In a strip feed, a claw goes back over several holes of a carrier strip but must enter only one. This part keeps it out of the others and guides the strip's front edge. Datum: crimp centre x = 0, the track's front edge y = 0 (rear positive), track top z = 0.

- Carrier: y 1.1 to 4.1, 0.25 mm thick, running to the right; holes 1.6 mm wide, centred on y 2.6. Terminals begin at y 5.
- Claw: 1.2 mm thick, centred on y 2.7, sprung down lightly. It moves between about x −44 and −21 and can rise 3 mm above the track.
- Returning to the right, the claw must come down on the strip once past x −33. This point must be settable from −40 to −30.
- The track's front face has M4 threads at x −58.5 and −32, z −3.5.
- Free length: x −73 to −15.
- One a tool: 1,000 a year.

A lip over the carrier masks the holes, and its end decides where the claw drops. The lip lies from z 0.4 to 1.6, which leaves 0.15 mm over the strip and 1.4 mm of lift for the claw above it. It reaches y 3.8, past the holes' rear edge at 3.4. Over its last 3 mm it slopes down to z 0.7, so the claw slides off instead of falling.

A ledge 0.9 mm wide rests on the track and sets the lip's height without adjustment. Beyond the lip, the ledge runs on as a low fence for the carrier's edge. A bevel 3 mm long at the left end leads the strip in.

The 2.5 mm front plate has two slots, 14 × 4.5 mm, which give M4 screws the 10 mm of setting. The claw rubs here at every stroke, so the C45 is milled and then hardened to 48 HRC.

CAD program (build123d, mm):

```python
"""Front guide. Here the track's front edge lies at y = -5, so the brief's y is 5 more; x and z are the same."""

from build123d import *

BACK = (0, 1, 0)
CUT = Mode.SUBTRACT
CLEAR = {3: 3.4, 4: 4.5, 5: 5.5, 6: 6.6}
CARRIER_Y = (-3.9, -0.9)
TRACK_Y = (-5, 44)
EDGE_Z = -3.5
GUIDE_SCREWS = (-58.5, -32)
GUIDE_SET = (-7, 3)
GUIDE_X, GUIDE_Y, GUIDE_BOTTOM, LIP_END, LIP_Y, LIP_Z = (-66, -20.5), (-7.5, TRACK_Y[0]), -7, -33, -1.2, (0.4, 1.6)
LEDGE_Y, LIP_BEVEL = CARRIER_Y[0] - 0.2, (3, 0.9)  # the guide's ledge rests on the track and sets the lip's height
GUIDE = [(GUIDE_X[0], GUIDE_BOTTOM), (GUIDE_X[1], GUIDE_BOTTOM), (GUIDE_X[1], 0), (GUIDE_X[1] - 1, 0.7), (LIP_END, 0.7),
         (LIP_END - 3, LIP_Z[1]), (GUIDE_X[0], LIP_Z[1])]


def front(y):
    """Sketch plane (x, z) whose normal points to the front."""
    return Plane.XZ.offset(-y)


def outline(points):
    """A polygon; the third number of a corner is its radius."""
    with BuildSketch() as sketch:
        Polygon(*[p[:2] for p in points], align=None)
        for x, y, radius in (p for p in points if len(p) == 3):
            fillet(sketch.vertices().sort_by_distance((x, y))[0], radius)
    return sketch.sketch


def plate(points, y0, y1, mode=Mode.ADD):
    extrude(front(y0) * outline(points), y1 - y0, dir=BACK, mode=mode)


def block(x, y, z, mode=Mode.ADD):
    with Locations((x[0], y[0], z[0])):
        Box(x[1] - x[0], y[1] - y[0], z[1] - z[0], align=Align.MIN, mode=mode)


def bevel(u, z, size, side=1):
    """Corners of what is taken off a lower edge; side is the way in which the metal lies."""
    return [(u, z), (u + side * size[0], z), (u, z + size[1])]


with BuildPart() as guide:
    plate(GUIDE, GUIDE_Y[0], LIP_Y)
    block(GUIDE_X, (GUIDE_Y[1], LIP_Y), (GUIDE_BOTTOM, 0), CUT)
    block(GUIDE_X, (LEDGE_Y, LIP_Y), (0, LIP_Z[0]), CUT)
    block((LIP_END, GUIDE_X[1]), (LEDGE_Y, LIP_Y), LIP_Z, CUT)
    plate(bevel(GUIDE_X[0], LIP_Z[0], LIP_BEVEL), LEDGE_Y, LIP_Y, CUT)
    with BuildSketch(front(GUIDE_Y[1])):
        with Locations(*[(x - sum(GUIDE_SET) / 2, EDGE_Z) for x in GUIDE_SCREWS]):
            SlotOverall(GUIDE_SET[1] - GUIDE_SET[0] + 4, CLEAR[4])
    extrude(amount=GUIDE_Y[1] - GUIDE_Y[0], mode=CUT)

result = guide.part
```
